Behind a robot's chest cover we need one carrier for two loudspeakers and a depth camera, which also takes the cover's upper screws. Heights are from the floor, x from the centre line.

- It lies on the front faces of two 20 mm wide posts at x ±70, whose slots take M5 nuts at any height. A 5 mm pin stands out of each post at height 770.
- Loudspeakers at (±116, 742): 47 mm basket from the front, four M3 on a 42 mm square.
- Camera in front at (0, 740): M3 threads in its back at heights 712 and 768, cable out of the middle.
- Cover: 3.5 mm tapping screws from behind at (±150, 800), each loaded with up to 30 N fore and aft.

Inside the cover there is room to x ±155, and to ±170 above height 780. Dry, dusty air. 1,000 a year.

All the fixings lie in one plane, so a flat 2 mm sheet does the job without a bend. It is laser-cut from galvanised steel, which needs no finish afterwards.

Two 5.2 mm holes hang the plate on the posts' pins, so the fitter has both hands free for the four M5 screws at heights 704 and 796.

The loudspeaker openings are 48.5 mm. Their M3 screws need more thread than 2 mm gives, so those eight holes take clinch nuts. The camera has its own threads and gets two clearance holes, with a 14 mm hole between them for its cable.

The sheet is 292 mm wide at the loudspeakers and steps out to 320 mm only at the top, where the cover's screws are. With 30 N on such a screw, the section beside the loudspeaker opening sees about 30 MPa.

The model, in build123d:

```python
"""Chest plate, drawn lying flat: x from the centre line, y is the height from the floor, and the face on z = 0 lies on the posts."""

import math
from build123d import *

WAIST_Z = 476
STRIP_EYES = (762, 740, 718)
POST_X = 70
RAIL_T = 2
CHEST_FIX = (150, 800)
SPEAKER_X, SPEAKER_Z = 116, 742
CHEST_PLATE_FIX = [(POST_X, 704), (POST_X, 796)]
DOWEL_HOLE = 5.2
POST_DOWELS = (WAIST_Z + 24, 770)
SPEAKER_PITCH = 42
DEPTH_FIX = (712, 768)


def rounded(point, back, on, radius):
    """The start, middle and end of the arc that rounds a corner between two directions."""
    half = math.acos(back.dot(on)) / 2
    return point + back * (radius / math.tan(half)), point + (back + on).normalized() * (radius / math.sin(half) - radius), point + on * (radius / math.tan(half))


def outline(corners):
    """A closed wire through (point, radius) corners."""
    bends = []
    for k, (point, radius) in enumerate(corners):
        back, on = (corners[k - 1][0] - point).normalized(), (corners[(k + 1) % len(corners)][0] - point).normalized()
        bends.append(rounded(point, back, on, radius) if radius else (point, point, point))
    edges = []
    for k, (first, middle, last) in enumerate(bends):
        if corners[k][1]:
            edges.append(Edge.make_three_point_arc(first, middle, last))
        if (bends[(k + 1) % len(bends)][0] - last).length > 1e-6:
            edges.append(Edge.make_line(last, bends[(k + 1) % len(bends)][0]))
    return Wire(edges)


def mirrored(points):
    """An outline that is symmetric about its first axis' zero, from its right half."""
    return [*points, *[(-p[0], *p[1:]) for p in points[::-1]]]


def both(points):
    """Places on both sides of the middle."""
    return [(side * p[0], *p[1:]) for p in points for side in (1, -1)]


UP = (0, 0, 1)
CLEAR = {3: 3.4, 3.5: 3.8, 4: 4.5, 5: 5.5, 6: 6.6}
CLINCH_HOLE = {3: 4.2, 4: 5.4, 5: 6.4}  # a sheet that is thinner than its screw has a clinch nut


def square(pitch, at=(0, 0), high=None):
    return [(at[0] + a * pitch / 2, at[1] + b * (high or pitch) / 2) for a in (-1, 1) for b in (-1, 1)]


def plate(corners, thickness, *patterns):
    """A flat piece with patterns (diameter, places) of holes."""
    with BuildPart() as part:
        with BuildSketch():
            add(Face(outline([(Vector(*p[:2]), p[2] if len(p) > 2 else 0) for p in corners])))
            for d, places in patterns:
                with Locations(*places):
                    Circle(d / 2, mode=Mode.SUBTRACT)
        extrude(amount=thickness, dir=UP)
    return part.part


RAIL_DOWELS, PLATE_DOWELS = [both([(POST_X, z)]) for z in POST_DOWELS]
SPEAKER_FIX = both(square(SPEAKER_PITCH, (SPEAKER_X, SPEAKER_Z)))

result = plate(mirrored([(84, 690, 6), (146, 712, 6), (146, 772, 10), (160, 786, 6), (160, 812, 6)]), RAIL_T, (CLEAR[5], both(CHEST_PLATE_FIX)), (CLEAR[4], both([CHEST_FIX])), (DOWEL_HOLE, PLATE_DOWELS), (48.5, both([(SPEAKER_X, SPEAKER_Z)])), (CLINCH_HOLE[3], SPEAKER_FIX), (CLEAR[3], [(0, z) for z in DEPTH_FIX]), (14, [(0, STRIP_EYES[1])]))
```
